A travelling pipetting arm has moving racks, shafts and tubes inside. Its left side needs a closure that comes off for service without disturbing the top cover.

Positions are y from the front of the machine and z above the bench.

- Fixing: two cross plates end at the panel's inner face, with M3 threads at y 96 and y 529, each at z 460 and 580.
- Top cover: its side ends at z 594, its front wall's inner face is at y 89.5; both are 1.5 mm thick and should lie flush with the panel.
- Rear: a housing begins at y 630.
- The arm slides along a fixed beam, whose front face is at y 593 and whose top is at z 573. The panel must pass over it without touching.
- It should cover the cross plates, whose lower edge is at z 436.
- Carries no load but handling. 150 a year.

Nothing loads this panel, so it is flat 1.5 mm 5052 sheet, the cover's thickness, which makes the two faces flush. Laser cutting gives the whole outline in one operation and needs no tool, and there is no fold. Powder coat finishes it.

It runs from y 90 to 628 and from z 430 to 593.5, which leaves gaps of 0.5 mm to the cover at front and top. The cover is powder coated too, and about 0.08 mm of coat on each of the two facing edges leaves 0.34 mm for the errors of cutting and folding. Gaps of 0.2 mm would leave only 0.04 mm, and the panel could bind against the cover. The lower edge hangs 6 mm below the cross plates and hides them.

At the rear the lower part is cut away: it stops at y 591, 2 mm ahead of the beam, and only a strip above z 577 goes on over the beam with 4 mm to spare. Corners at this step have 2 mm radii.

Four 3.4 mm holes match the M3 threads in the cross plates. Four screws therefore open the whole side.

The part in FreeCAD (millimetres):

```python
"""Arm panel."""

import math
import FreeCAD as App
import Part
from FreeCAD import Vector

X = Vector(1, 0, 0)
CLEAR = {2: 2.4, 2.5: 2.9, 3: 3.4, 4: 4.5, 5: 5.5, 6: 6.6}  # ISO 273 medium clearance holes
BEAM_Z = (419, 573)
BEAM_COVER_Y = 595
RUB_T = 2
ARM_HALF = 79
ARM_Y = (88, 628)
ARM_Z = (430, 612)
ARM_SKIN = 1.5
ARM_SEAM_Z = 594  # the left side is a panel of its own
NOSE_Y, BULKHEAD_Y, PLATE_T = 92, 525, 8


def rod(points, way, d, length):
    """Cylinders that start at points and run along way."""
    return [Part.makeCylinder(d / 2, length, p, way) for p in points]


def outline(corners, x):
    """A face at x through corners (y, z) or (y, z, radius)."""
    points, runs = [Vector(x, c[0], c[1]) for c in corners], []
    for k, corner in enumerate(corners):
        p = points[k]
        if len(corner) == 2:
            runs.append((p,))
            continue
        back, on = (points[k - 1] - p).normalize(), (points[(k + 1) % len(points)] - p).normalize()
        half, r = math.acos(back.dot(on)) / 2, corner[2]
        middle = (back + on).normalize()
        runs.append((p + back * (r / math.tan(half)), p + middle * (r / math.sin(half) - r), p + on * (r / math.tan(half))))
    return chained(runs)


def chained(runs):
    """A face from corner points and three-point arcs, joined by lines."""
    edges = []
    for run, following in zip(runs, runs[1:] + runs[:1]):
        if len(run) == 3:
            edges.append(Part.Arc(*run).toShape())
        edges.append(Part.LineSegment(run[-1], following[0]).toShape())
    return Part.Face(Part.Wire(edges))


SIDE_SCREW_Z = (460, 580)
PANEL_GAP = 0.5  # to the cover at front and top; the coat on both edges takes 0.16 of it

(front, rear), low, top, step = ARM_Y, ARM_Z[0], ARM_SEAM_Z - PANEL_GAP, BEAM_COVER_Y - RUB_T - 2
panel = outline([
    (front + ARM_SKIN + PANEL_GAP, low),
    (step, low, 2),
    (step, BEAM_Z[1] + 4, 2),
    (rear, BEAM_Z[1] + 4, 2),
    (rear, top),
    (front + ARM_SKIN + PANEL_GAP, top),
], -ARM_HALF).extrude(X * ARM_SKIN)
holes = [Vector(-ARM_HALF, y + PLATE_T / 2, z) for y in (NOSE_Y, BULKHEAD_Y) for z in SIDE_SCREW_Z]
panel = panel.cut(rod(holes, X, CLEAR[3], ARM_SKIN))

result = panel
Part.show(result)
```
